- Purpose: carries the small gear train that turns both gap screws of a rolling mill together. It rises and falls with the screws.
- Positions along its length are from its middle, in mm.
- Screws at ±56: journals of 9.7 through the bridge, standing on 13 mm collars. The screws lean a little. A gear 56 across sits on each, 6.2 above the collar.
- Handle stem at 0: journal 11.94, 6.2 long between a shoulder and a washer.
- Idler studs at ±19: spigots of 6.97, 3 long, with M6 tails and nuts below.
- A sheet guard, made to suit the bridge, is held by two M3 screws from behind at ±10.
- It must stay under the gears' outline, 168 by 56.
- Loads: 16 N m of twist from the gears, and 100 N when a hand leans on the stem.
- 2,000 a year, on an oily bench.

The journals leave 6.2 mm, so a bright-drawn 6 mm flat bar, at most 0.08 mm under size, gives the stem and the screws 0.2 to 0.28 mm of end play without machining the faces. Hot-rolled bar won't do: it may be 0.5 mm over size, and would bind. I take mild steel, 35 mm wide and 143 long, sawn to length.

A hand leaning on the stem bends it by 100 N × 112/4 = 2.8 N m. Across the 12 mm hole the section is 23 × 6²/6 = 138 mm³, so the stress is 20 MPa. The twist puts 16/0.112 = 143 N sideways on each screw, which is little.

What matters is where the holes lie, since they set the gears' centres. All five are made in one set-up: 12 mm in the middle, 7 mm for the studs and 10 mm for the screws. The last have 0.3 mm of play, so that a leaning screw doesn't bind. Two M3 holes are tapped 6.5 mm deep into the rear edge. The bridge is tumbled and blackened.

CAD program (CadQuery, mm):

```python
"""Bridge."""

import cadquery as cq

PITCH = {3: 0.5, 4: 0.7, 5: 0.8, 6: 1, 8: 1.25, 10: 1.5}  # ISO metric coarse
WIDTH = 127
PLATE_T = 15
PLATE_X = (WIDTH - PLATE_T) / 2
STEM_PINION = (1, 18, 0, 0.1)
IDLER = (1, 20, 0, 0.1)
IDLER_X = IDLER[0] * (STEM_PINION[1] + IDLER[1]) / 2
BRIDGE_L = 143
BRIDGE_W = 35
BRIDGE_T = 6
JOURNAL_D, STEM_JOURNAL_D, SPIGOT_D = 10, 12, 7
GUARD_SCREW_X, GUARD_THREAD, GUARD_TAP = 10, 3, 6.5  # screws from behind


def blind_hole(d, depth, core, drilled):
    """From z = 0 down, with the drilled hole beyond it."""
    return (
        cq.Workplane("XZ")
        .polyline([
            (0, 0),
            (d / 2, 0),
            (d / 2, -depth),
            (core / 2, -depth),
            (core / 2, -drilled),
            (0, -drilled - 0.3 * core),
        ])
        .close()
        .revolve(360, (0, 0), (0, 1))
    )


def tapped(d, depth):
    return blind_hole(d, depth, d - PITCH[d], depth + 3 * PITCH[d])


bridge = (
    cq.Workplane("XY")
    .box(BRIDGE_L, BRIDGE_W, BRIDGE_T, centered=(True, True, False))
    .faces(">Z")
    .workplane(origin=(0, 0, 0))
    .pushPoints([(-IDLER_X, 0), (IDLER_X, 0)])
    .hole(SPIGOT_D)
    .faces(">Z")
    .workplane(origin=(0, 0, 0))
    .pushPoints([(-PLATE_X, 0), (PLATE_X, 0)])
    .hole(JOURNAL_D)
    .faces(">Z")
    .workplane(origin=(0, 0, 0))
    .hole(STEM_JOURNAL_D)
)

guard_hole = tapped(GUARD_THREAD, GUARD_TAP).rotate((0, 0, 0), (1, 0, 0), -90)
for x in (-GUARD_SCREW_X, GUARD_SCREW_X):
    bridge = bridge.cut(guard_hole.translate((x, BRIDGE_W / 2, BRIDGE_T / 2)))

result = bridge
```
